On an oil pump's relief valve, the setting screw must be guarded against casual turning, and oil that creeps along its thread must be kept in. The cap goes over an M18 x 1.5 stud that ends 17 mm from a hexagon's face, with an 18 x 22 x 1.5 mm fibre ring against that face. Inside it stand the screw's head and a locknut, both 15 mm over the corners, and at the lowest setting the head reaches 39.3 mm from the face; fitters use a 24 mm spanner on the neighbouring hexagon, and the yearly need is 5,000.

I need a closed sleeve that seals at every setting, so the depth comes from the screw at its lowest. Its head stands 37.8 mm inside the cap's mouth once the ring's 1.5 mm is taken off. A 40 mm bore clears it by 2.2 mm, and 2 mm of floor makes the cap 42 mm long.

The bore is 16.5 mm, the core size of the M18 x 1.5 thread, and it also passes the 15 mm corners of head and nut. One bore therefore serves both purposes. The thread runs 20 mm deep, further than the stud reaches, so the cap always closes on its ring and not on the thread's end.

It is turned from 24 mm free-cutting hexagon bar. The first 13 mm keep their flats for the same spanner as the neighbour, and the rest is turned down to a 22 mm sleeve.

The model, in CadQuery:

```python
"""Valve cap; z = 0 is its mouth, which lies on the ring, 1.5 mm from the neighbouring hexagon's face."""

import math
import cadquery as cq

EDGE = 0.5
BREAK = 0.25
HEX = 24
ACORN_HEX = 13
ACORN_D = 22
ACORN_L = 42
ACORN_EDGE = 1
STUD_OUT = 18
FINE_PITCH = 1.5
ACORN_THREAD = 20
ACORN_DEPTH = 40


def turned(points):
    """A half section of (radius, z) revolved about z."""
    return cq.Workplane("XZ").polyline(points).close().revolve(360, (0, 0, 0), (0, 1, 0))


def bore(d, depth):
    return cq.Workplane("XY").circle(d / 2).extrude(depth)


def hexagon(flats, height):
    """With its corners turned off at 30 degrees."""
    face, out = (flats - EDGE) / 2, flats / 4
    drop = out * math.tan(math.radians(30))
    nut = cq.Workplane("XY").polygon(6, flats / math.cos(math.radians(30))).extrude(height)
    return nut.intersect(
        turned([(0, 0), (face, 0), (face + out, drop), (face + out, height - drop), (face, height), (0, height)])
    )


cap = (
    hexagon(HEX, ACORN_HEX)
    .union(cq.Workplane("XY").circle(ACORN_D / 2).extrude(ACORN_L))
    .faces(">Z")
    .edges()
    .chamfer(ACORN_EDGE)
    .cut(bore(STUD_OUT - FINE_PITCH, ACORN_DEPTH))
    .cut(bore(STUD_OUT, ACORN_THREAD))
    .faces("<Z")
    .edges(cq.selectors.RadiusNthSelector(0))
    .chamfer(BREAK)
)

result = cap
```
